Design the removable lid of a bench furnace's control base. It covers 110 V switchgear and carries a tray for tools.

Measure from the middle of the rear wall's outer face, forward and to the user's right (x); heights from the top of the walls.

- The base is 386 mm wide and 318 mm deep. A column rises directly behind the rear wall's outer face.
- The lid lies on two rails, 12.5 mm high, whose outer faces are at x ±191.5. They have M4 nuts at x ±180, 15 and 303 mm forward.
- Four round tray rests, 15 mm across with M6 shanks 9 mm long, stand at x ±108, 62 and 242 mm forward.
- The tray and its load weigh 5 kg.
- An earth lead ends under the lid at x 90, 280 mm forward, on an M4 stud.
- No finger may reach the inside; opening must need a tool.
- Indoor laboratory. Yearly need: 150.

A shallow tray turned upside down does both jobs: it closes the 12.5 mm gap above the walls and stiffens the sheet under the load. I cut it by laser from 1.5 mm DC01, fold four rims and weld the corners, which needs no press tool for 150 a year.

- **Rims, 13 mm.** They end 1 mm above the walls, too narrow a slit for a finger. A flat sheet 317 mm deep has a stiffness of 317 x 1.5³ / 12 = 89 mm⁴ across the base; the front and rear rims raise it to about 1,800 mm⁴.
- **Fit.** The side rims clear the rails by 0.6 mm, and the rear rim stays 0.6 mm in front of the column.
- **Rests.** The sheet would hold only one and a half turns of an M6 thread, so four 8.7 mm holes take clinch nuts.
- **Screws.** Holes of 5 mm give the M4 screws 0.5 mm of play all round, for rails that are welded in.
- **Earth.** A 4 mm hole takes the stud.

The model, in FreeCAD:

```python
"""Base lid. Lies on its back: z = 0 is its outer face, and x runs to the user's left.
The rear wall's outer face is at y = 130, and forward is -y."""

import FreeCAD as App
import Part
from FreeCAD import Vector

SHEET = 1.5  # painted steel; every inner bend radius is one thickness
RELIEF_GAP = 0.8  # a bend ends so far from the corner of a tray
CLINCH = {3: (4.2, 6.3, 1.5), 4: (5.4, 7.9, 2), 6: (8.7, 11, 4)}  # hole, body, height
BASE_W, BASE_REAR, BASE_FRONT = 386, 130, -188
LID_H = 13
LID_PLAY = 0.6
BASE_MID = (BASE_REAR + BASE_FRONT) / 2
LID_SCREW_X, LID_SCREW_Y, LID_HOLE = 180, 144, 5
LID_SCREWS = [(i * LID_SCREW_X, BASE_MID + j * LID_SCREW_Y) for i in (-1, 1) for j in (-1, 1)]
REST_STUDS = [(x, y) for x in (-108, 108) for y in (-112, 68)]
LID_EARTH = (-90, -150)


def dots(places, d, reach=4):
    return [Part.makeCylinder(d / 2, 2 * reach, Vector(x, y, -reach)) for x, y in places]


def folded_wall(length, depth, t):
    """A bend and its wall, along +x from the origin, with the outside towards -y."""
    past = t - 0.2
    start, end = RELIEF_GAP, length - RELIEF_GAP
    edge = Part.Face(Part.makePolygon([
        Vector(start, 0, 0), Vector(end, 0, 0), Vector(end, 0, t), Vector(start, 0, t), Vector(start, 0, 0)]))
    bend = edge.revolve(Vector(0, 0, 2 * t), Vector(-1, 0, 0), 90)
    wall = Part.makeBox(length + 2 * past, t, depth - 2 * t, Vector(-past, -2 * t, 2 * t))
    return [bend, wall]


def tray(x0, y0, x1, y1, depth, t):
    """A plate on z = 0 to t with a wall folded up along each side of a rectangle.
    Neighbouring walls end 0.2 short of meeting at their inner edges."""
    # The corners are TIG welded and dressed; they are drawn as folded, without the bead
    inset = 2 * t
    x0, y0, x1, y1 = x0 + inset, y0 + inset, x1 - inset, y1 - inset
    w, h = x1 - x0, y1 - y0
    plate = Part.makeBox(w, h, t, Vector(x0, y0, 0))
    sides = [(x0, y0, w, 0), (x1, y0, h, 90), (x1, y1, w, 180), (x0, y1, h, 270)]
    folds = []
    for x, y, length, angle in sides:
        place = App.Placement(Vector(x, y, 0), App.Rotation(Vector(0, 0, 1), angle))
        folds += [s.transformed(place.toMatrix()) for s in folded_wall(length, depth, t)]
    return plate.multiFuse(folds).removeSplitter()


x, y0, y1 = BASE_W / 2 + LID_PLAY, BASE_FRONT, BASE_REAR - LID_PLAY
lid = tray(-x, y0, x, y1, LID_H, SHEET)
holes = dots(LID_SCREWS, LID_HOLE)
holes += dots([LID_EARTH], 4)  # the stud's head lies flush under the paint
holes += dots(REST_STUDS, CLINCH[6][0])

result = lid.cut(Part.makeCompound(holes))
Part.show(result)
```
